Two ball bearings, 10 × 19 × 5 mm, sit side by side on the 10 mm shaft of a small encoder. A wave spring between their outer rings pushes them apart to take out the play; the push should be 20 N, give or take 3 N. The spring is 2.6 mm high when free, has a rate of 33 N/mm and a bore of 16 mm.

Your part goes between the inner rings and fixes the distance. The inner rings' faces reach out to 12.9 mm; beyond that are the shields, which stand still while the shaft turns at 3000 r/min. The place is dry and closed, with a glass disc nearby, so no rust or loose particles. One goes into each of 12,000 encoders a year.

The length follows from the spring: 20 N at 33 N/mm is 0.6 mm of squeeze, so the gap, and the spacer, must be 2 mm. An error of 0.05 mm changes the push by 1.7 N, within what is allowed.

Outside it is 12.5 mm, just under the inner rings' 12.9 mm, so it never touches a shield and stays well inside the spring. The bore is 10.1 mm and slips over the shaft; only the end faces have work to do. They are 1.2 mm wide.

I turn it in 303 stainless, which cuts cleanly and doesn't rust beside the disc. It is bored, parted off and faced to length, then tumbled to take off the burrs. A washer punched from sheet would take its length from the sheet's tolerance.

The model, in CadQuery:

```python
"""Bearing spacer. Between the inner rings of the encoder's bearings; it sets the wave washer's height."""

import cadquery as cq

encoder_bearing = (10, 19, 5)
spacer_d = 12.5
spacer_length = 2
spacer_play = 0.1

result = (
    cq.Workplane("XY")
    .circle(spacer_d / 2)
    .circle((encoder_bearing[0] + spacer_play) / 2)
    .extrude(spacer_length)
)
```
